At each end of a syringe pump's small lead screw, a block holds a 3 x 10 x 4 mm ball bearing and ties it to the pump's metal spine. Measured from the screw's axis, the spine offers a flat-bottomed channel 17.08 mm wide whose floor lies 19 mm behind, with clearance holes for M3 screws 5 mm to either side of the axis and 3.25 mm beyond the screw's shoulder, against which the bearing sits; the screws reach 6.2 mm out of the floor. Covers leave 17.4 mm of width, 6.7 mm ahead of the axis and 6.7 mm along it from that shoulder. A blocked needle thrusts the screw endwise with 120 N, away from its middle, and must not shift a worm drive beside it; 300 blocks are made a year.

The thrust acts 19 mm from the spine, so it tries to tip the block with 2.3 N m. The block is 6.5 mm thick and its screws sit at mid-thickness, 3.25 mm from the edge it would tip on. They share 700 N, or 350 N each, which suits steel screws in aluminium but not in plastic. Beside the tapped holes 11 mm of width is left, and the bending stress there is 2280/(11 x 6.5²/6) = 29 MPa.

I mill it from 6061-T6 at 17 mm wide, so it drops into the channel and is placed sideways with 0.08 mm of play. Two M3 holes are then drilled and tapped from the back.

The bearing's seat is 9.99 mm wide for a light press fit and as deep as the bearing. The hole beyond it is 7.5 mm. That leaves a 2.5 mm web which carries the thrust through the outer ring and stays clear of the inner one.

The model, in FreeCAD:

```python
"""Bearing block."""

import FreeCAD as App
import Part
from FreeCAD import Vector

BEARINGS = {608: (8, 22, 7, 12.5), 625: (5, 16, 5, 8.5), 623: (3, 10, 4, 5.2)}  # bore, outside, width, inner ring
SPINE_Y = 18
LEDGE = 1
BLOCK_SEAT = BEARINGS[623][1] - 0.01
BLOCK_W = 17
BLOCK_T = 6.5
BLOCK_NOSE = 6.5
BLOCK_PITCH = 10
BLOCK_WAY = 7.5
BLOCK_TAP = 7.5
BACK, UP = Vector(0, 1, 0), Vector(0, 0, 1)


def holes(shape, points, way, d, depth, mouth=0):
    """Holes into a face, with a 90 degree countersink or lead-in if the mouth is wider."""
    for point in points:
        shape = shape.cut(Part.makeCylinder(d / 2, depth, point, -way))
        if mouth:
            shape = shape.cut(Part.makeCone(mouth / 2, d / 2, (mouth - d) / 2, point, -way))
    return shape


BLOCK_SEATS = [Vector(k * BLOCK_PITCH / 2, SPINE_Y + LEDGE, -BLOCK_T / 2) for k in (-1, 1)]

housing = Part.makeBox(BLOCK_W, BLOCK_NOSE + SPINE_Y + LEDGE, BLOCK_T, Vector(-BLOCK_W / 2, -BLOCK_NOSE, -BLOCK_T))
nose_edges = [
    e for e in housing.Edges
    if abs(e.CenterOfMass.y + BLOCK_NOSE) < 0.001 and abs(e.CenterOfMass.z + BLOCK_T / 2) < 0.001
]
housing = housing.makeFillet(2, nose_edges)
housing = holes(housing, [Vector(0, 0, 0)], UP, BLOCK_SEAT, BEARINGS[623][2], BLOCK_SEAT + 0.6)
housing = holes(housing, [Vector(0, 0, 0)], UP, BLOCK_WAY, BLOCK_T)
housing = holes(housing, BLOCK_SEATS, BACK, 3, BLOCK_TAP)
housing = holes(housing, BLOCK_SEATS, BACK, 2.5, BLOCK_TAP + 2)

result = housing
Part.show(result)
```
